- Clamps bearings and a gear on the hollow stainless spindle of a water swivel; must come undone after years in the wet.
- 80 a year: four in each robot.
- Datum: the face of the bearing's inner ring that it presses on.
- The spindle's M44 × 1 thread runs from 2 to 9.5 mm before the datum.
- The ring's face reaches 50 mm diameter; the outer ring and seal beyond must stay free.
- A fixed housing surrounds it with a 54 mm bore, which starts 10.5 mm before the datum.
- Tightened on the bench, before the spindle enters the housing.
- Water at 12 bar on the 42 mm seal pushes the spindle off with 1.7 kN, all of it through this thread.

Stainless on stainless threads tend to seize, so the nut is phosphor bronze, which also stands the water. It is turned and threaded from tube.

The outside is 52 mm, leaving 1 mm all round in the housing. That rules out a hexagon, so four radial 3 mm holes take a pin spanner on the bench. They are drilled only 2 mm deep: with the drill's point, 1.1 mm of metal is left to the thread.

At 8 mm long it engages the spindle's thread over 6 mm. The load of 1.7 kN on roughly half the thread's cylinder, π × 44 × 6 / 2 = 415 mm², is 4 MPa in shear, so the length is set by handling rather than strength. The pressing end tapers to 49 mm diameter. It therefore bears on the inner ring alone and never brakes the bearing's seal.

The model, in FreeCAD:

```python
"""Swivel nut. It presses on the bearing's inner ring, the brief's datum, at z = 8; z = 0 is its free end."""

import math
import FreeCAD as App
import Part
from FreeCAD import Vector

RING_SHOULDER = 49.5
NUT_THREAD = 44
NUT_T = 8


def polar(r, angle, z=0):
    return Vector(r * math.cos(math.radians(angle)), r * math.sin(math.radians(angle)), z)


def drilled(at, along, d, depth):
    """A blind drill hole: d wide to its full depth, then the drill's point."""
    bore = Part.makeCylinder(d / 2, depth + 0.01, at - along * 0.01, along)
    point = Part.makeCone(d / 2, 0, 0.3 * d, at + along * depth, along)
    return bore.fuse(point)


SWIVEL_NUT_HOLES = [drilled(polar(26, a, NUT_T / 2), polar(-1, a), 3, 2) for a in (0, 90, 180, 270)]

foot = Part.makeCone(52 / 2 - 0.5, 52 / 2, 0.5)
rim = Part.makeCylinder(52 / 2, NUT_T - 1.5 - 0.5, Vector(0, 0, 0.5))
shoulder = Part.makeCone(52 / 2, (RING_SHOULDER - 0.5) / 2, 1.5, Vector(0, 0, NUT_T - 1.5))
nut = foot.multiFuse([rim, shoulder]).removeSplitter()

nut = nut.cut(Part.makeCylinder(NUT_THREAD / 2, NUT_T + 2, Vector(0, 0, -1)))
nut = nut.cut(SWIVEL_NUT_HOLES)

result = nut
Part.show(result)
```
